- Keeps coils off the ends of a motor core and holds their heads in place. One at each end; 20,000 a year. Datum: the core's end face, z = 0.
- Core: 18 teeth, 4.8 mm wide, at 10°, 30° and so on; slot roots at radius 20.3, tips from 34.1 to 36.1. Slots at 0 and ±60° open 4.3 mm, the rest 2.4 mm. Holes of 1.6 mm at radius 19.6, ±110°.
- One end of the core has six pegs, 1.4 mm wide and 0.25 mm high, at radius 19.8, every 60° from 30°.
- Coil heads stand 1.4 mm high on this part at radius 20.6, rising to 2.9 mm at 33.9.
- One end carries a circuit board at z = 4.5, with 1.4 mm holes at radius 19.6, ±50°. There a collar 36.8 mm across stands 1.5 mm out of the core's bore.
- At the other end a board hangs at z = 4.0, out to radius 28, from 138 to 222°. The core's end may stand 0.25 mm high. A ring turns at z = 6.6, from radius 18 to 22.5.
- Winding up to 150 °C.

Coils pull on this part while it is hot, so I mould it in PPS with 40% glass, which still holds its shape at 150 °C. The layout is symmetric about the 0° line, so one mould makes both ends.

A 1 mm plate follows the slots' outline and stops at radius 35.6, 0.5 mm inside the core's edge. It begins at radius 18.6, 0.2 mm clear of the collar. The coils' enamelled wire is pulled tight over its top edges along the teeth, and square edges there can cut the enamel. Between the posts I round these edges to 0.5 mm, half the plate's thickness. Outer posts are 3.5 mm high, above the 2.9 mm coil heads. Inner posts need to hold only 1.4 mm of coil, so most are 1.8 mm high. Their tops at z = 2.8 stay 0.95 mm under the hanging board even on a tall core.

The two inner posts at ±50° rise 3.5 mm to z = 4.5 and end in 1.2 mm pegs for the other board. At the hanging board's end these pegs stand unused, with their tops at z = 5.5, which is 0.85 mm under the turning ring on a tall core. Pins of 1.5 mm locate the plate in the core. Pits 0.3 mm deep clear the core's pegs, so the plate lies flat at either end. Posts have 1° of draft.

The model, in FreeCAD:

```python
"""End insulator. Lies on the stack's end at z = 0; its posts keep the coil heads on the teeth, and the tall ones carry the circuit board."""

import math
import FreeCAD as App
import Part
from FreeCAD import Vector

MAGNET_BORE = 78
MAGNET_T = 2.5
AIR_GAP = 0.4
SLOTS = 18
TOOTH_W, TIP_X, SLOT_ROOT, SLOT_OPENING, SLOT_CORNER = 4.8, 34.1, 20.3, 2.4, 0.5
PIN_ANGLES = (-110, 110)
PIN_R = 19.6
INTERLOCKS = 6
INTERLOCK_R = 19.8
STATOR_R = MAGNET_BORE / 2 - MAGNET_T - AIR_GAP
SLOT_PITCH = 360 / SLOTS
TEETH = [SLOT_PITCH * (k + 0.5) for k in range(SLOTS)]
HALL_SLOTS, HALL_NOTCH = {"U": -60, "V": 0, "W": 60}, 4.3
HALL_ANGLES = tuple(HALL_SLOTS.values())
PLATE_T, PLATE_RI, PLATE_RO, POST_H, MOULD_DRAFT = 1, 18.6, 35.6, 3.5, 1
INNER_POST, OUTER_POST = (1.6, 4.6), (1.2, 6.8)  # thick, wide
LOW_POST_H = 1.8  # 0.95 under the hanging board on the tallest core
PIN_D, PIN_L, PEG_ANGLES, PEG_D, PEG_L = 1.5, 2, (-50, 50), 1.2, 1
PIT_D, PIT_DEPTH = 1.7, 0.3  # over the core's pegs
EDGE_R = 0.5  # on the plate's top edges along the teeth, which the wire is pulled over
ORIGIN, X, Z = Vector(0, 0, 0), Vector(1, 0, 0), Vector(0, 0, 1)


def polar(r, angle, z=0):
    return Vector(r * math.cos(math.radians(angle)), r * math.sin(math.radians(angle)), z)


def outline(points):
    """A face through (x, y) corners; a third number rounds that corner."""
    corners = []
    for k, (x, y, *rounding) in enumerate(points):
        p = Vector(x, y, 0)
        if not rounding:
            corners.append([p])
            continue
        radius = rounding[0]
        back = (Vector(*points[k - 1][:2]) - p).normalize()
        ahead = (Vector(*points[(k + 1) % len(points)][:2]) - p).normalize()
        inward = (back + ahead).normalize()
        half = back.getAngle(ahead) / 2
        length = radius / math.tan(half)
        corners.append([p + back * length, p + inward * (radius / math.sin(half) - radius), p + ahead * length])
    edges = []
    for before, corner in zip(corners[-1:] + corners[:-1], corners):
        edges.append(Part.LineSegment(before[-1], corner[0]).toShape())
        if len(corner) == 3:
            edges.append(Part.Arc(*corner).toShape())
    return Part.Face(Part.Wire(edges))


def flank(x):
    """The point of a tooth's flank at x along the tooth, as (along, across) the slot beside it."""
    a = math.radians(SLOT_PITCH / 2)
    return x * math.cos(a) + TOOTH_W / 2 * math.sin(a), x * math.sin(a) - TOOTH_W / 2 * math.cos(a)


def slot_points(angle):
    """The slot at that angle between two parallel teeth, drawn along +x; a Hall sensor's slot opens wider."""
    a = math.radians(SLOT_PITCH / 2)
    mouth = (HALL_NOTCH if angle % 360 in [h % 360 for h in HALL_ANGLES] else SLOT_OPENING) / 2
    root = SLOT_ROOT * math.tan(a) - TOOTH_W / 2 / math.cos(a)
    side = [(SLOT_ROOT, root, SLOT_CORNER), (*flank(TIP_X), SLOT_CORNER / 2), (TIP_X / math.cos(a) - mouth * math.tan(a), mouth), (STATOR_R + 0.4, mouth)]
    return [(x, -y, *r) for x, y, *r in side] + side[::-1]


def slot_faces():
    return [outline(slot_points(SLOT_PITCH * k)).rotated(ORIGIN, Z, SLOT_PITCH * k) for k in range(SLOTS)]


def interlock_places():
    return [polar(INTERLOCK_R, 360 / INTERLOCKS * (k + 0.5)) for k in range(INTERLOCKS)]


def edge_rounds():
    """What is cut off a tooth's two top edges between its posts, along +x; set 0.01 deep, so that it meets no face at a tangent."""
    start, y, z = PIN_R + INNER_POST[0] / 2 + 0.02, TOOTH_W / 2 - 0.01, PLATE_T - 0.01
    inset = EDGE_R * (1 - math.sqrt(0.5))
    cuts = []
    for side in (-1, 1):
        corners = [
            Vector(start, side * (y + dy), z + dz)
            for dy, dz in ((-EDGE_R, 0), (-EDGE_R, EDGE_R), (EDGE_R, EDGE_R), (EDGE_R, -EDGE_R), (0, -EDGE_R))
        ]
        arc = Part.Arc(corners[-1], Vector(start, side * (y - inset), z - inset), corners[0])
        wire = Part.Wire(Part.makePolygon(corners).Edges + [arc.toShape()])
        cuts.append(Part.Face(wire).extrude(X * (TIP_X - 0.02 - start)))
    return cuts


def post(size, r, angle, height):
    """A post on the plate, drafted on all four sides."""
    x, y = size[0] / 2, size[1] / 2
    draft = height * math.tan(math.radians(MOULD_DRAFT))
    # a wedge narrows along its y axis, which is then stood up
    wedge = Part.makeWedge(-x, 0, -y, draft - y, draft - x, x, height, y, y - draft, x - draft)
    return wedge.rotated(ORIGIN, X, 90).translated(Vector(r, 0, PLATE_T)).rotated(ORIGIN, Z, angle)


slots, rounds, low = slot_faces(), edge_rounds(), [a for a in TEETH if a not in [peg % 360 for peg in PEG_ANGLES]]

insulator = Part.makeCylinder(PLATE_RO, PLATE_T).cut(Part.makeCylinder(PLATE_RI, PLATE_T))
insulator = insulator.cut([slot.extrude(Z * PLATE_T) for slot in slots])

added = []
for size, r, angles, height in ((OUTER_POST, TIP_X + OUTER_POST[0] / 2, TEETH, POST_H), (INNER_POST, PIN_R, PEG_ANGLES, POST_H), (INNER_POST, PIN_R, low, LOW_POST_H)):
    added += [post(size, r, a, height) for a in angles]
added += [Part.makeCylinder(PEG_D / 2, PEG_L, polar(PIN_R, a, PLATE_T + POST_H)) for a in PEG_ANGLES]
for a in PIN_ANGLES:
    pin = Part.makeCylinder(PIN_D / 2, PIN_L, polar(PIN_R, a, -PIN_L))
    added.append(pin.makeChamfer(0.3, [e for e in pin.Edges if e.BoundBox.ZMax < -PIN_L + 0.01]))
insulator = insulator.fuse(added).removeSplitter()

removed = [Part.makeCylinder(PIT_D / 2, PIT_DEPTH, place) for place in interlock_places()]
removed += [cut.rotated(ORIGIN, Z, a) for a in TEETH for cut in rounds]
insulator = insulator.cut(removed).removeSplitter()

result = insulator
Part.show(result)
```
